- Clamps a cable grommet onto a motor's encoder cover and leads the cable out square to the face.
- Datum: centre of the seat; x down the slope, y across.
- The seat is flat: it reaches 10.7 up the slope and 8.6 down, and is about 25 wide.
- The cable comes out through an oblong opening in the seat, which the grommet covers: 11.2 across, centred, and from 4.6 up the slope to 3.6 down.
- M2 threads in the seat at (-5, -8) and (5, 8), for countersunk screws.
- Grommet: a rounded oblong, 14 across and 11 along, 3.8 tall when free. It seals when pressed down by about 0.5.
- Cable 6 diameter. A 7 mm ferrule under the grommet takes the pull on the cable.
- Height up to 8 above the seat.
- Near a case at 90 C; IP40.
- Yearly need 10,000.

Moulding in PA6-GF30 gives the grommet's pocket, the cable hole and the countersinks in one shot. Every hollow opens to the seat or to the top, so the mould needs no slides.

The plate is 15 x 21 mm and 4.8 mm thick. The pocket is 3.3 mm deep, which presses the grommet down by 0.5 mm. That alone would leave a 1.5 mm roof to take the cable's pull, so a pad 2 mm high stands over it and makes 3.5 mm round the 6.2 mm hole.

The pocket's round ends leave the corners free for the screws, with 1.55 mm of wall between hole and pocket. Their heads sink into the plate, and the pad is relieved round them. The two corners without a screw are cored from below, so that they do not shrink as thick lumps.

The model, in FreeCAD:

```python
"""Encoder outlet. Origin: the middle of its seat; X runs down the ramp."""

import math

import FreeCAD as App
import Part
from FreeCAD import Vector

OUTLET_L, OUTLET_W, OUTLET_T, OUTLET_R, OUTLET_EDGE_R = 15, 21, 4.8, 2.2, 0.3
PAD_L, PAD_W, PAD_H, PAD_R, PAD_DRAFT = 10, 15, 2, 1.5, 5
OUTLET_SCREWS = [(-5, -8), (5, 8)]
DIMPLE_D, DIMPLE_DEPTH = 1.4, 0.4  # in the two corners without a screw
ENCODER_CABLE_D = 6
GROMMET_L = 11
GROMMET_W = 14
GROMMET_FITTED = 3.3
MOULD_DRAFT = 1
M2_CLEAR = 2.3
M2_CSK = 3.9
Z = Vector(0, 0, 1)


def rounded_rectangle(length, width, radius, z):
    x, y = length / 2, width / 2
    cx, cy = x - radius, y - radius
    return Part.Wire([
        Part.makeLine(Vector(x, -cy, z), Vector(x, cy, z)),
        Part.makeCircle(radius, Vector(cx, cy, z), Z, 0, 90),
        Part.makeLine(Vector(cx, y, z), Vector(-cx, y, z)),
        Part.makeCircle(radius, Vector(-cx, cy, z), Z, 90, 180),
        Part.makeLine(Vector(-x, cy, z), Vector(-x, -cy, z)),
        Part.makeCircle(radius, Vector(-cx, -cy, z), Z, 180, 270),
        Part.makeLine(Vector(-cx, -y, z), Vector(cx, -y, z)),
        Part.makeCircle(radius, Vector(cx, -cy, z), Z, 270, 360),
    ])


def drafted_block(length, width, height, radius, draft, z):
    """Rounded block that narrows upwards, with its top edge filleted."""
    inset = height * math.tan(math.radians(draft))
    top = z + height
    block = Part.makeLoft([
        rounded_rectangle(length, width, radius, z),
        rounded_rectangle(length - 2 * inset, width - 2 * inset, radius - inset, top),
    ], True, True)
    edges = [e for e in block.Edges if abs(e.CenterOfMass.z - top) < 1e-4]
    return block.makeFillet(OUTLET_EDGE_R, edges)


def grommet_outline(inset, z):
    r = GROMMET_L / 2 - inset
    cy = (GROMMET_W - GROMMET_L) / 2
    return Part.Wire([
        Part.makeLine(Vector(r, -cy, z), Vector(r, cy, z)),
        Part.makeCircle(r, Vector(0, cy, z), Z, 0, 180),
        Part.makeLine(Vector(-r, cy, z), Vector(-r, -cy, z)),
        Part.makeCircle(r, Vector(0, -cy, z), Z, 180, 360),
    ])


def outlet_outside():
    body = drafted_block(OUTLET_L, OUTLET_W, OUTLET_T, OUTLET_R, MOULD_DRAFT, 0)
    pad = drafted_block(PAD_L, PAD_W, PAD_H, PAD_R, PAD_DRAFT, OUTLET_T)
    body = body.fuse(pad).removeSplitter()
    for x, y in OUTLET_SCREWS:
        for side in (-1, 1):
            body = body.cut(Part.makeCone(M2_CSK / 2, M2_CSK / 2 + 0.1, PAD_H, Vector(side * x, y, OUTLET_T)))
    csk_depth = (M2_CSK - M2_CLEAR) / 2
    for x, y in OUTLET_SCREWS:
        body = body.cut(Part.makeCone(M2_CLEAR / 2, M2_CSK / 2, csk_depth, Vector(x, y, OUTLET_T - csk_depth)))
        body = body.cut(Part.makeCone(DIMPLE_D / 2 - DIMPLE_DEPTH / 2, DIMPLE_D / 2, DIMPLE_DEPTH,
                                      Vector(-x, y, OUTLET_T - DIMPLE_DEPTH)))
    return body


outlet = outlet_outside()
inset = GROMMET_FITTED * math.tan(math.radians(MOULD_DRAFT))
outlet = outlet.cut(Part.makeLoft([grommet_outline(0, 0), grommet_outline(inset, GROMMET_FITTED)], True, True))
for x, y in OUTLET_SCREWS:
    # cores out the two plain corners
    outlet = outlet.cut(Part.makeCone(1.2, 1.2 - inset, GROMMET_FITTED, Vector(-x, y, 0)))
outlet = outlet.cut(Part.makeCylinder(ENCODER_CABLE_D / 2 + 0.1, OUTLET_T + PAD_H))
for x, y in OUTLET_SCREWS:
    outlet = outlet.cut(Part.makeCylinder(M2_CLEAR / 2, OUTLET_T, Vector(x, y, 0)))

result = outlet.removeSplitter()
Part.show(result)
```
